- Closes the top of a 600 mm round conveyor column. The machine travels lying down, held at this end by a bolted-on stand, and forklift tines lift it here.
- Datum: column axis; y points up when the machine lies.
- Below: eight staves out to 300 mm radius, one every 45° from the x axis, and a steel hoop between 259 and 272 mm radius, which is welded to this plate and bolted to the staves.
- Stand: M16 bolts at x = ±200, y = 0 and 205 mm, reaching 11 mm past the stand's face. Its straps cover y = -41 to 41 and 164 to 246; a 76 mm wide spine runs up the middle.
- Tines enter the column between the straps, one each side of the spine.
- Load: half of 1200 kg, 5.9 kN, in the plate's plane. The stand takes it 57 mm in front of the plate: 5900 x 57 / 205 / 2 = 0.8 kN pull per bolt in one row.
- 400 a year.

Shipping and lifting decide this plate; at work it is only a lid. It is a 600 mm disc of 12.7 mm S235, laser-cut, with four holes tapped M16 for the stand. The bolts use 11 mm of thread and their tips stay inside the plate. Each carries about 1.5 kN across and at most 0.8 kN of pull.

The window for the tines is 430 mm wide from y = 45 to 98. Beside the stand's spine that leaves 177 x 53 mm for each tine, and the tine lifts against the plate's edge, in its stiff direction. A middle part, 186 mm wide, goes on up to y = 190. The farthest corner is 236 mm from the axis, so the hoop below keeps solid metal over it.

Six of the eight slot positions have a rim notch, 20 x 5 mm. The two beside the upper bolts have none: only 5.6 mm of rim is left there, and a notch would take nearly all of it.

Four 13 mm holes and an engraved octagon complete the plate.

The part in OpenSCAD (millimetres):

```openscad
// Column top plate.

$fn = 96;

PLATE_13 = 12.7;
STATION_ANGLE = 45;
COLUMN_R = 300;
STAVES = 8;
SLOT_LIP = 5;
SLOT_ROOM = 20;
TOP_SEAM = [440, 115, 2];  // octagon: flats, corner, radius
TOP_HOLE_D = 13;
TOP_HOLE_PITCH = [320, 236];
FORK_WINDOW = [[215, 45, 3], [215, 98, 3], [93, 98, 20], [93, 190, 10]];  // half the opening for a forklift's tine
STRAP_PITCH = 205;
STRAP_HOLES = [78, 119, 200];
STAND_BOLT_D = 16;
SEAM_WIDTH = 0.4;
SEAM_DEPTH = 0.3;
SIDES = [-1, 1];
eps = 0.01;

engraved = true;

function unit(v) = v / norm(v);

// The arc that rounds the corner at "here", between its two neighbours.
function rounded(before, here, after, r) =
    let (
        back = unit(before - here),
        on = unit(after - here),
        half = acos(back * on) / 2,
        inward = unit(back + on),
        centre = here + inward * r / sin(half),
        middle = atan2(-inward.y, -inward.x),
        turn = sign(on.x * back.y - on.y * back.x),
        steps = ceil($fn * (180 - 2 * half) / 360)
    )
    [for (i = [0 : steps])
        let (a = middle + turn * (90 - half) * (2 * i / steps - 1))
        centre + r * [cos(a), sin(a)]];

// A face through rounded corners [u, v, radius].
module outline(points) {
    n = len(points);
    corners = [for (p = points) [p.x, p.y]];
    polygon([for (k = [0 : n - 1])
        each rounded(corners[(k + n - 1) % n], corners[k], corners[(k + 1) % n], points[k].z)]);
}

function octagon(flats, corner, radius) =
    let (a = flats / 2, b = flats / 2 - corner)
    [for (p = [[a, -b], [a, b], [b, a], [-b, a], [-a, b], [-a, -b], [-b, -a], [b, -a]])
        [p.x, p.y, radius]];

module through(d) {
    translate([0, 0, -PLATE_13 - eps])
        cylinder(d = d, h = PLATE_13 + 2 * eps);
}

module fork_window() {
    other_half = [for (i = [len(FORK_WINDOW) - 1 : -1 : 0])
        [-FORK_WINDOW[i].x, FORK_WINDOW[i].y, FORK_WINDOW[i].z]];
    translate([0, 0, -PLATE_13 - eps])
        linear_extrude(PLATE_13 + 2 * eps)
            outline(concat(FORK_WINDOW, other_half));
}

module seam() {
    translate([0, 0, -SEAM_DEPTH])
        linear_extrude(2 * SEAM_DEPTH)
            difference() {
                outline(octagon(TOP_SEAM[0], TOP_SEAM[1], TOP_SEAM[2]));
                offset(delta = -SEAM_WIDTH)
                    outline(octagon(TOP_SEAM[0], TOP_SEAM[1], TOP_SEAM[2]));
            }
}

difference() {
    translate([0, 0, -PLATE_13])
        cylinder(r = COLUMN_R, h = PLATE_13, $fn = 360);

    fork_window();

    for (k = [0 : STAVES - 1])
        if (k != 1 && k != 3)  // no notch beside the stand's upper bolts
            rotate([0, 0, k * STATION_ANGLE])
                translate([COLUMN_R - SLOT_LIP, -SLOT_ROOM / 2, -PLATE_13 - eps])
                    cube([2 * SLOT_LIP, SLOT_ROOM, PLATE_13 + 2 * eps]);

    if (engraved)
        seam();

    for (sx = SIDES, sy = SIDES)
        translate([sx * TOP_HOLE_PITCH.x / 2, sy * TOP_HOLE_PITCH.y / 2, 0])
            through(TOP_HOLE_D);

    for (y = [0, STRAP_PITCH], s = SIDES)
        translate([s * STRAP_HOLES[2], y, 0])
            through(STAND_BOLT_D);
}
```
